Toy letters join into a large robot through small arms that fold out of the letter's foot. Design one such arm. X runs from the letter's spine, Y from its foot, Z from its middle plane.

- Pivot: a fixed boss at (5.8, 5.9), 4.2 mm across at Z 11.85 and tapering to 4.02 mm at Z 3.4.
- Berth: X up to 21.7 and Y from 0; its roof slopes from Y 11.7 at X 7.4 to Y 7.3 at X 21.7. Z runs from 3.3 to 11.85 over the pivot's cheek, which reaches 5.5 mm round the pivot and goes on at its full width, X 0.3 to 11.3, up to the roof; further out Z runs from 0.
- It swings 180 degrees and stays at any angle by friction, which mustn't depend on how hard the boss's screw is driven.
- It takes another letter's tab, 6.7 x 2.5 mm and 3 mm high, which enters along Z.

Yearly need: 100,000.

Friction that ignores the screw has to come from the bore, so the arm grips the boss itself. A ring groove and three slots leave a collet of three prongs standing round it, about 7 mm long. The bore is 4.4 mm wide at its mouth and narrows to 3.78 mm, 0.25 mm less than the boss there. With 0.1 mm of play at each end, nothing clamps the arm.

The tail is round about the pivot, 5.6 mm in radius, so that it turns in the berth. From there the arm follows the sloping roof to its tip at X 21.3. Past the pivot's cheek it deepens to Z 1, which gives the socket more depth.

The arm's lower edge lies at Y 0.3 and starts at X 5.8, where it runs into the round. The roof is 5.8 mm from the pivot, so the arm passes it with 0.2 mm to spare, and with 0.15 mm where draft narrows the berth. An edge that starts at a corner at (4.8, 0.15) stands 5.84 mm from the pivot: near 170 degrees it catches by 0.04 mm, and by up to 0.09 mm where the berth is narrower. The higher edge leaves 1 mm of wall under the slimmer pocket.

The socket is 7.1 mm long and narrows from 4.2 to 3 mm, so the tab enters when the arm is turned about 5 degrees to it. A second, slimmer pocket beside it keeps the section thin. Socket, groove and bore all run along the pivot, so ABS in a mould that opens that way needs no slides.

The model, in build123d:

```python
"""Connector right."""

import math
from functools import cache
from build123d import *

DRAFT = 0.6
WALL, RIB = 1.4, 1.2
LEAD = 0.3  # lead-in of bores and pins
PLAY = 0.2  # end play of a pivot
RUNNING = 0.2  # on the diameter of a journal
GRIP = 0.25  # a split peg, collet or tongue is drawn this far into what it presses on
LAND = 0.8  # length of a bore's tight part
SEAM = 0.5
BEYOND = 90  # outside every piece
HALF = 13.75
BAND_RISE = 0.5
FIELD = HALF - BAND_RISE
CEILING = FIELD - WALL
PILOT = 1.6
BOSS = 4.2
TAIL_SCREW = (5.8, 5.9)
TAIL_SEAT = 3.3
BERTH = [(-1, -1), (21.7, -1), (21.7, 7.3), (7.4, 11.7), (-1, 11.7)]
CHEEK_R = 5.5
CONNECTOR_R, CONNECTOR_TIP, CONNECTOR_FACE = 5.6, 21.3, 1
CONNECTOR_TOP = TAIL_SCREW[1] - CONNECTOR_R  # this edge runs into the tail's round, so no corner catches the berth's roof
COLLET_SLOTS = 3
CONNECTOR_POCKETS = [[(12.6, 1.3), (20.1, 1.3), (20.1, 2.4), (12.6, 3.3)], [(13, 4.4), (20.1, 3.5), (20.1, 6.5), (13, 8.6)]]


def polygon(points, corner=0):
    with BuildSketch() as sketch:
        Polygon(*points, align=None)
        if corner:
            fillet(sketch.vertices(), corner)
    return sketch.sketch


def rect(x0, x1, y0, y1, corner=0):
    return polygon([(x0, y0), (x1, y0), (x1, y1), (x0, y1)], corner)


def disc(at, d, bore=0):
    with BuildSketch() as sketch:
        with Locations(at):
            Circle(d / 2)
            if bore:
                Circle(bore / 2, mode=Mode.SUBTRACT)
    return sketch.sketch


def pad(sketch, z0, z1, mode=Mode.ADD, draft=DRAFT, true_at=None):
    """Extrudes a sketch from z0 to z1. It narrows that way by the draft, and has its drawn size at z0 or at true_at."""
    way = (0, 0, math.copysign(1, z1 - z0))
    solids = extrude(Pos(0, 0, z0) * sketch, abs(z1 - z0), dir=way, mode=Mode.PRIVATE).solids()
    if draft:
        neutral = Plane((0, 0, z0 if true_at is None else true_at), z_dir=way)
        solids = [s.draft([f for f in s.faces() if abs(f.normal_at().Z) < 0.5], neutral, draft) for s in solids]
    add(list(solids), mode=mode)


def pocket(sketch, z0, z1, draft=DRAFT, true_at=None):
    pad(sketch, z0, z1, Mode.SUBTRACT, draft, true_at)


def turned(points, at, way, mode=Mode.ADD):
    """Revolves (radius, length) points about the line from at along way."""
    place = Plane(at, z_dir=way)
    revolve(place.location * (Plane.XZ * polygon(points)), Axis(at, way), mode=mode)


def funnel(at, way, mouth, throat, depth):
    """A tapered bore: a journal at its mouth, and a tight land at its throat."""
    turned([(0, 0), (mouth / 2 + LEAD, 0), (mouth / 2, LEAD), (throat / 2, depth - LAND), (throat / 2, depth), (0, depth)], at, way, Mode.SUBTRACT)


def drafted(d, length):
    """Diameter of a post so far from its root."""
    return d - 2 * length * math.tan(math.radians(DRAFT))


DOWN = (0, 0, -1)
CONNECTOR_Z = (TAIL_SEAT + PLAY / 2, CEILING - PLAY / 2)


def connector_pockets():
    return [polygon(points) for points in CONNECTOR_POCKETS]


def connector_ring():
    """The groove and the slots that leave a collet standing round the fixed boss."""
    slots = [Pos(*TAIL_SCREW) * Rot(0, 0, 360 * k / COLLET_SLOTS) * rect(PILOT / 2, CONNECTOR_R - RIB, -RIB / 2, RIB / 2) for k in range(COLLET_SLOTS)]
    return disc(TAIL_SCREW, 2 * (CONNECTOR_R - 1), BOSS + 2 * RIB) + slots


def collet_bore():
    length = CONNECTOR_Z[1] - CONNECTOR_Z[0]
    funnel((*TAIL_SCREW, CONNECTOR_Z[1]), DOWN, BOSS + RUNNING, drafted(BOSS, length) - GRIP, length)


@cache
def make_connector_right():
    x, y = TAIL_SCREW
    (x0, y0), (x1, y1) = BERTH[2:4]
    rest = y0 + (x0 - CONNECTOR_TIP) * (y1 - y0) / (x0 - x1) - 0.15
    outline = disc(TAIL_SCREW, 2 * CONNECTOR_R) + polygon([(x, CONNECTOR_TOP), (CONNECTOR_TIP, CONNECTOR_TOP), (CONNECTOR_TIP, rest), (x + 1, y + CONNECTOR_R - LEAD), (x - 2, y)])
    with BuildPart() as connector:
        pad(outline, *CONNECTOR_Z)
        pad(outline & rect(x + CHEEK_R + SEAM, BEYOND, -1, BEYOND), CONNECTOR_Z[0], CONNECTOR_FACE, draft=0)
        for socket in connector_pockets():
            pocket(socket, CONNECTOR_FACE, CONNECTOR_Z[1] - WALL)
        pocket(connector_ring(), CONNECTOR_Z[0], CONNECTOR_Z[1] - WALL)
        collet_bore()
    return connector.part


result = make_connector_right()
```
